- The block that guides two opposed gripper fingers. 400 a year, indoors.
- Datum: centre of its underside; x is the fingers' direction.
- Finger bars stop against its ends at x = ±37 and open 5 mm.
- Each finger has a 5.96 mm rack and a guide screw with a 4 mm shoulder, 50 mm long, head 7 × 3 mm. Both lie at z = 8: front finger y = 7.5 and -24, rear finger mirrored through the centre.
- A spring of 5.6 mm outside diameter, 30 mm long when shut, pushes on each screw's head with up to 3.4 N.
- Motor: NEMA 14, face at z = 25, pilot 22 mm, M3 threads on a 26 mm square; its 11 mm pinion meshes with both racks.
- Arm: foot 8 × 20 mm at x = -30, M4 thread, from above.
- Plate sensor: M5, vertical, x = -22.5.
- Slotted switch on top at x = 24, y = 7.5, for a 2 mm pin in the front rack.
- Sheet cover over the upper part.

Everything in the head refers to the two rack bores, so one milled block of 6061 holds them all. It is 74 × 60 × 25 mm, with its ends set back 1.5 mm above z = 17.5 for the cover.

The rack bores are reamed to 6 mm right through and give the racks a long bearing. A single round rack could turn, so the guide screw runs in a 4.3 mm bore, 31.5 mm away. Its 0.15 mm of play to each side allows only about 0.3° of turn.

That bore is 20 mm long and then widens to 6.2 mm for the spring, whose 30 mm ends at the screw's head. A 7.5 mm counterbore, 29 mm deep, takes the head. Its floor lies 5 mm from the head when shut, and so it is the open stop.

A 12 mm hole houses the pinion and breaks into both rack bores. The motor's screws come from below in counterbores. A seat 1.5 mm deep and 20.1 mm wide keeps the arm's foot square on its single screw.

CAD program (CadQuery, mm):

```python
"""Gripper body. The front finger's bores, and the rear finger's half a turn from them."""

import math
import cadquery as cq

sides = (-1, 1)  # near, far
PITCH = {2.5: 0.45, 3: 0.5, 4: 0.7, 5: 0.8, 10: 1.5}
CLEAR = {2.5: 2.9, 3: 3.4, 4: 4.5, 5: 5.5}
COUNTERBORE = {2.5: 5, 3: 6, 4: 7.5, 5: 9}
lead_in = 0.3
corner_r = 3.2  # inside corners left by the 6 mm cutter
tight_r = 1.6  # and by the 3 mm cutter
nema14 = dict(size=35, length=28, holes=26, pilot=22, boss=2, shaft=5, m=3, deep=4)
pilot_play = 0.2
switch_w = 6.4
switch_tall = 10.8
switch_ear = 3
switch_holes = 19
switch_fork = 12
arm_w = 20
body_x, body_y, body_step, body_tall, body_top_x = 37, 30, 17.5, 25, 35.5
head_screw_x, head_screw_z = 32, 21.3
leg_xs, leg_seat = (-34, -26), 1.5
rack_y = 7.5
rack_z = 8
rack_bore = 6
pinion_room = 12
finger_travel = 5
guide_y, guide_bore, guide_spring_bore, guide_head_bore, guide_land = -24, 4.3, 6.2, 7.5, 20
guide_screw = dict(m=3, thread=4, shoulder=4, length=50, head=7, high=3)
finger_switch_x = 24
grip_sensor_x = -22.5
head_pocket = (36, 7, 10)


def about(middle, size):
    return middle - size / 2, middle + size / 2


def pocket(xs, ys, depth, r):
    """A pocket's room below the top face, with rounded upright corners."""
    return (
        cq.Workplane("XY")
        .box(xs[1] - xs[0], ys[1] - ys[0], depth, centered=False)
        .edges("|Z")
        .fillet(r)
        .translate((xs[0], ys[0], body_tall - depth))
    )


def tapped(m, depth):
    """Blind threads, drilled three pitches deeper."""
    core = (m - PITCH[m]) / 2
    drilled = depth + 3 * PITCH[m]
    tip = drilled + core / math.tan(math.radians(140 / 2))
    return (
        cq.Workplane("XZ")
        .polyline([(0, 0), (m / 2, 0), (m / 2, -depth), (core, -depth), (core, -drilled), (0, -tip)])
        .close()
        .revolve(360, (0, 0, 0), (0, 1, 0))
        .solids()
        .val()
    )


top = cq.Workplane("XY", origin=(0, 0, body_tall))
bottom = cq.Workplane(cq.Plane((0, 0, 0), (1, 0, 0), (0, 0, -1)))
head_thread = tapped(4, 6.5)
switch_thread = tapped(3, 7)

body = (
    cq.Workplane("XY")
    .box(2 * body_x, 2 * body_y, body_step, centered=(True, True, False))
    .union(
        cq.Workplane("XY", origin=(0, 0, body_step))
        .box(2 * body_top_x, 2 * body_y, body_tall - body_step, centered=(True, True, False))
    )
)

for s in (1, -1):
    near_end = cq.Workplane(cq.Plane((s * body_x, 0, 0), (0, s, 0), (s, 0, 0)))
    far_end = cq.Workplane(cq.Plane((-s * body_x, 0, 0), (0, -s, 0), (-s, 0, 0)))
    head_side = cq.Workplane(cq.Plane((0, s * body_y, 0), (-s, 0, 0), (0, s, 0)))
    body = (
        body.copyWorkplane(near_end)
        .moveTo(rack_y, rack_z)
        .cskHole(rack_bore, rack_bore + 2 * lead_in, 90)
        .copyWorkplane(near_end)
        .moveTo(guide_y, rack_z)
        .hole(guide_bore, guide_land)
        .copyWorkplane(far_end)
        .moveTo(-guide_y, rack_z)
        .cboreHole(
            guide_spring_bore,
            guide_head_bore,
            2 * body_x - guide_screw["length"] + finger_travel,  # its floor is the open stop
            2 * body_x - guide_land,
        )
        .copyWorkplane(head_side)
        .pushPoints([(side * head_screw_x, head_screw_z) for side in sides])
        .cutEach(lambda loc: head_thread.moved(loc), True)
    )

body = (
    body.cut(
        pocket(
            about(0, head_pocket[0]),
            about(2.5 + head_pocket[1] / 2 - body_y, head_pocket[1]),
            head_pocket[2],
            corner_r,
        )
    )
    .copyWorkplane(top)
    .moveTo(0, 0)
    .cboreHole(pinion_room, nema14["pilot"] + pilot_play, nema14["boss"] + 0.5)
    .copyWorkplane(bottom)
    .rarray(nema14["holes"], nema14["holes"], 2, 2)
    .cboreHole(CLEAR[3], COUNTERBORE[3], 3 + 0.2)
    .cut(pocket((leg_xs[0] - 5, leg_xs[1] + 2), about(0, arm_w + 0.1), leg_seat, tight_r))
    .copyWorkplane(bottom)
    .moveTo(sum(leg_xs) / 2, 0)
    .cboreHole(CLEAR[4], COUNTERBORE[4], 4 + 0.2)
    .copyWorkplane(top)
    .moveTo(grip_sensor_x, 0)
    .hole(5)
    .cut(
        pocket(
            (finger_switch_x - switch_w / 2 - 2, finger_switch_x + finger_travel + 2),
            about(rack_y, switch_fork + 1),
            switch_tall + 0.5 - switch_ear,
            tight_r,
        )
    )
    .copyWorkplane(top)
    .moveTo(finger_switch_x + finger_travel / 2, rack_y)
    .slot2D(finger_travel + 4, 3.2)
    .cutBlind(rack_z - body_tall)
    .copyWorkplane(top)
    .pushPoints([(finger_switch_x, rack_y + s * switch_holes / 2) for s in sides])
    .cutEach(lambda loc: switch_thread.moved(loc), True)
)

result = body
```
